The open end of a gripper's 22 mm barrel needs a removable cover that holds 7 bar, admits the closing air and stops the piston. From the barrel's end face inward, there is a 19 mm O-ring seat down to 2 mm and an M18 x 1 thread from 2.5 to 9.5 mm, and the 15.8 mm piston must come to rest at 9 mm. A 22 mm clamp has to slide on over the cover, so air enters from the end face, by an M5 fitting 8 mm across flats with a second M5 port beside it for a plug or a sensor; the fitter has hand tools and builds 600 a year.

At 7 bar the air pushes on the 19 mm seat with about 200 N, which is little for six turns of M18 x 1. Aluminium 6061-T6, turned from bar and nickel plated, is strong enough.

The rim is 21.8 mm across, so the clamp passes over it. Its straight knurl gives the fingers a hold, and two 3.2 mm holes, 11 mm apart, take a pin spanner for the final torque. Under the rim a groove 16.6 mm across holds a 16.5 x 1.5 mm O-ring, squeezed by a fifth in the seat, and serves as the thread's relief.

The inner end lies at 9 mm and is the piston's stop. A well in it, 13 mm across and 1 mm deep, spreads the air under the resting piston. The two M5 ports are 9.5 mm apart, just enough for a fitting and a plug side by side.

CAD program (CadQuery, mm):

```python
"""End cover."""

import math
import cadquery as cq

M5 = (5, 0.8)
COVER_THREAD = (18, 1)  # M18x1
EDGE = 0.3  # broken edges and the mouths of holes
BARREL_D = 22
PORT_TAP, PORT_DRILL = 6.3, 7.6  # depths
PORT_SINK_D = 5.5
PASSAGE_D = 2.5  # from each port to its chamber
RIM_D, RIM_H = BARREL_D - 0.2, 2.5  # over the knurl, so that the barrel's clamp slides over it
KNURL_TEETH = 84
KNURL_DEPTH = 0.25
COVER_L = 9  # six turns of thread; its end is the piston's stop
COVER_GROOVE_D, COVER_GROOVE_W = 16.6, 2  # holds the O-ring against the rim, and is the thread's relief
COVER_WELL_D, COVER_WELL_DEPTH = 13, 1  # lets the air under the piston
COVER_PORT_PITCH = 9.5  # closing ports, M5x0.8, for air fittings of 8 across flats
SPANNER_D, SPANNER_DEPTH, SPANNER_PITCH = 3.2, 3, 11  # for a face spanner or two-pin bit with 3 mm pins


def pair(pitch):
    return (-pitch / 2, pitch / 2)


def tap_drill(thread):
    return thread[0] - thread[1]


def drill_point(d, angle=140):
    return d / 2 / math.tan(math.radians(angle / 2))


def turned(points):
    """The solid that a closed (radius, height) outline sweeps about Z."""
    return cq.Workplane("XZ").polyline(points).close().revolve(360, (0, 0, 0), (0, 1, 0))


def port(passage_depth):
    """The room of an M5 air port and its passage, below z = 0."""
    r, core, bore = M5[0] / 2, tap_drill(M5) / 2, PASSAGE_D / 2
    cone_end = PORT_DRILL + drill_point(tap_drill(M5) - PASSAGE_D)
    return turned([(0, 0), (0, -passage_depth), (bore, -passage_depth), (bore, -cone_end), (core, -PORT_DRILL), (core, -PORT_TAP),
                   (r, -PORT_TAP), (r, r - PORT_SINK_D / 2), (PORT_SINK_D / 2, 0)])


rim, thread, root = RIM_D / 2, COVER_THREAD[0] / 2, COVER_GROOVE_D / 2
air_port = port(RIM_H + COVER_L).rotate((0, 0, 0), (1, 0, 0), 180)
pin = SPANNER_D / 2
spanner_hole = turned([(0, 0), (0, -SPANNER_DEPTH - drill_point(SPANNER_D)), (pin, -SPANNER_DEPTH), (pin, -EDGE),
                       (pin + EDGE, 0)]).rotate((0, 0, 0), (1, 0, 0), 180)

# Knurled rim
cover = turned([(0, -RIM_H), (rim - EDGE, -RIM_H), (rim, EDGE - RIM_H), (rim, -EDGE), (rim - EDGE, 0), (root, 0), (root, COVER_GROOVE_W),
                (thread, COVER_GROOVE_W), (thread, COVER_L - thread + root), (root, COVER_L),
                (COVER_WELL_D / 2, COVER_L), (COVER_WELL_D / 2, COVER_L - COVER_WELL_DEPTH), (0, COVER_L - COVER_WELL_DEPTH)])
knurl = cq.Workplane("XY").polarArray(rim, 0, 360, KNURL_TEETH).polygon(4, 2 * KNURL_DEPTH).extrude(-RIM_H)
cover = cover.cut(knurl)
# Two closing ports in the underside
for x in pair(COVER_PORT_PITCH):
    cover = cover.cut(air_port.translate((x, 0, -RIM_H)))
# Two spanner holes between them
for y in pair(SPANNER_PITCH):
    cover = cover.cut(spanner_hole.translate((0, y, -RIM_H)))

result = cover
```
